A small sheet-steel lever holds back the spring-loaded slide of a disk drive until a disk arrives. This bush is the lever's bearing.

- Post: 3 mm journal standing on a steel floor, with a 4.5 mm shoulder 4.55 mm above the floor.
- Lever: 1 mm thick, sliding on the floor; hole 4.2 mm, countersunk underneath to 5.0 mm. Lever and bush must turn as one.
- Nothing may stand proud under the lever.
- Loads: about 7 N sideways at the lever's level, from the slide; about 2 N on an upright finger, up to 12 mm above the floor, when the disk arrives.
- At that height the finger may lean no more than 0.5 mm, or the slide is released late.
- Swing: 18 degrees, once for each disk.
- 300,000 a year.

The blow at 12 mm height decides this piece. With 0.1 mm of play on the post, a bare 1 mm sheet could lean 0.1 in 1, and the finger would go 1.2 mm there before the lever turned. A bearing 4.4 mm long lets it lean only 0.1 / 4.4 x 12 = 0.27 mm. That length fills the post's 4.55 mm and leaves 0.15 mm end play.

I choose brass: it runs well on a steel post, and it is soft enough to be riveted. The body is 5.3 mm across with a 3.1 mm bore, and its shoulder sits on top of the lever. Below, a 4.2 mm tail passes through the hole and is spread into the countersink, so the joint ends flush and slides on the floor.

The blank is cold headed, which wastes little brass at this number. The tail is set once the bush is in the lever.

The model, in FreeCAD:

```python
"""Trigger bush."""

import FreeCAD as App
import Part
from FreeCAD import Vector

TRIGGER_T = 1
TRIGGER_JOURNAL = 3
HUB_D, HUB_H, HUB_BORE, HUB_TAIL, HUB_SINK = 5.3, 4.4, TRIGGER_JOURNAL + 0.1, 4.2, 5  # the tail is drawn as staked, flush under the lever


def turned(*profile):
    """A round piece from its profile of (diameter, z)."""
    points = [Vector(d / 2, 0, z) for d, z in profile]
    face = Part.Face(Part.makePolygon(points + points[:1]))
    return face.revolve(Vector(0, 0, 0), Vector(0, 0, 1), 360)


def shank(d, z0, z1):
    return (d, z0), (d, z1)


result = turned(
    (HUB_BORE, 0),
    (HUB_SINK, 0),
    *shank(HUB_TAIL, (HUB_SINK - HUB_TAIL) / 2, TRIGGER_T),
    *shank(HUB_D, TRIGGER_T, HUB_H),
    (HUB_BORE, HUB_H),
)
Part.show(result)
```
